Insulates the copper from the iron in one slot of a 460 V motor stator.

- Slot, measured from the stator axis: 3.7 mm wide, from the tooth lips at 54.4 mm to the floor at 79.6 mm, floor corners 0.5 mm radius. It opens to the bore through a 2.2 mm mouth.
- Stack length 270 mm, with sharp sheet edges at both ends.
- Contents: enamelled wire, 1.5 mm over the enamel, in two columns 3.1 mm wide together; a 3.1 mm wide closing strip under the lips.
- The wires run straight for 3.3 mm beyond each end of the stack, then turn sideways.
- Winding about 105 °C, with a cut-out at 140 °C; soaked in varnish afterwards.
- 7,200 a year.

Space is the problem: 3.7 mm of slot must hold 3.1 mm of wire and two walls of insulation. Aramid card 0.25 mm thick leaves 3.16 mm inside and stands the heat.

The liner is a plain U, die-cut as a strip and creased hot, with outer corners of 0.5 mm to match the slot. At 7,200 a year a die pays off. The U is 3.66 mm wide outside, so it slides in from the end of the stack.

Its legs run up to the tooth lips. The closing strip lies between them, so no wire can reach bare iron beside the strip. The open side faces the mouth and lets the wires in.

It is 276 mm long and stands out 3 mm at each end. This keeps the wires off the sharp sheet edges and lengthens the surface path to earth, yet ends before the wires turn.

The part in CadQuery (millimetres):

```python
"""Slot liner."""

import cadquery as cq

STACKS, STACK_L = 3, 90.0
STATOR_L = STACKS * STACK_L
SLOT_W = 3.7
SLOT_LIP = 54.4
SLOT_FLOOR = 79.6
SLOT_R = 0.5
LINER_T, LINER_PLAY, CUFF = 0.25, 0.02, 3.0


def section(inset):
    """The slot's filled section, drawn in by the inset on all sides but the open lip, over the liner's full length."""
    return (
        cq.Workplane("XY", origin=(start, 0, -CUFF))
        .box(floor - inset - start, width - 2 * inset, STATOR_L + 2 * CUFF, centered=(False, True, False))
        .edges("|Z and >X")
        .fillet(SLOT_R - inset)
    )


floor, width, start = SLOT_FLOOR - LINER_PLAY, SLOT_W - 2 * LINER_PLAY, SLOT_LIP + LINER_PLAY
liner = section(0).cut(section(LINER_T))

result = liner
```
